The seat tube of a mountain bike frame joins the crank shell to the saddle. Positions run up its centre line from the crank axis.

- Foot: sits on a crank shell 40 mm in diameter, lying crosswise at 0.
- Inside: a 25.4 mm seatpost slides in from the top, up to 250 mm deep, and must be clamped and released by hand tools.
- Outside: a front derailleur band of 28.0 mm.
- Top tube, 25 mm, joins the front at 70 degrees, measured below it. Its centre line meets this tube's at 464, and so passes the front wall at 459. It is joined hot, and its hollow must breathe into this tube.
- Seatstays, 14 mm, sit on both sides at 458.
- Two clamp ears stand behind, 2 mm apart, from 482 to 496. An M6 bolt at 8 N m pulls them together.
- Load: 1,000 N from the rider.
- Outdoor use, wet and muddy.
- 10,000 a year.

The band and the post leave little to choose: 28 outside and about 25.4 inside means a 1.3 mm wall. I take plain 28 x 1.3 tube in 42CrMo4, saw it, cope the foot with a 40 mm cutter and weld it with preheat.

The tube's raw bore is 25.4, the same as the post, so it would bind. After welding it is reamed to 25.5 for 250 mm, which also takes out distortion where the post slides.

To clamp, the tube has to close by about 0.1 mm in diameter, or 0.3 mm round its circumference. A slit 2 mm wide in the back gives that easily. It runs 26 mm down, 12 mm below the ears, so the tube can flex, and ends in a 4 mm hole that spreads the stress. The tube stops at 496, level with the top of the ears.

A second 4 mm hole, at 459 in front, vents the top tube while it is joined. The outside is painted.

The model, in OpenSCAD:

```openscad
// Seat tube.

$fn = 96;

TOP_ON_SEAT = 464;
SEAT_D = 28;  // takes the metric (French) 28.0 band of a front derailleur
SEAT_WALL = 1.3;
SEAT_L = 496;
SEAT_BORE = 25.5;  // takes a 25.4 x 300 seatpost up to its head
SEAT_BORE_L = 250;
SLIT_W = 2;
SLIT_L = 26;
VENT_D = 2 * 2;
SHELL_D = 40;
START = 13;
eps = 0.01;

module tube() {
    translate([START, 0, 0])
        rotate([0, 90, 0])
            linear_extrude(SEAT_L - START)
                difference() {
                    circle(d = SEAT_D);
                    circle(r = SEAT_D / 2 - SEAT_WALL);
                }
}

// The hole-saw cut that fits a tube's end to another tube.
module cope() {
    rotate([90, 0, 0])
        cylinder(d = SHELL_D, h = 50, center = true);
}

module slit_vent() {
    translate([SEAT_L - SLIT_L, 0, -SEAT_D / 2 - eps])
        cylinder(d = VENT_D, h = 4 + eps);
}

module top_vent() {
    translate([TOP_ON_SEAT - 5, 0, SEAT_D / 2 - 4])
        cylinder(d = VENT_D, h = 4 + eps);
}

module seat_bore() {
    translate([SEAT_L - SEAT_BORE_L, 0, 0])
        rotate([0, 90, 0])
            cylinder(d = SEAT_BORE, h = SEAT_BORE_L + eps);
}

module slit() {
    translate([SEAT_L, 0, -SEAT_D / 2])
        cube([2 * SLIT_L, SLIT_W, 6], center = true);
}

difference() {
    tube();
    cope();
    slit_vent();
    top_vent();
    seat_bore();
    slit();
}
```
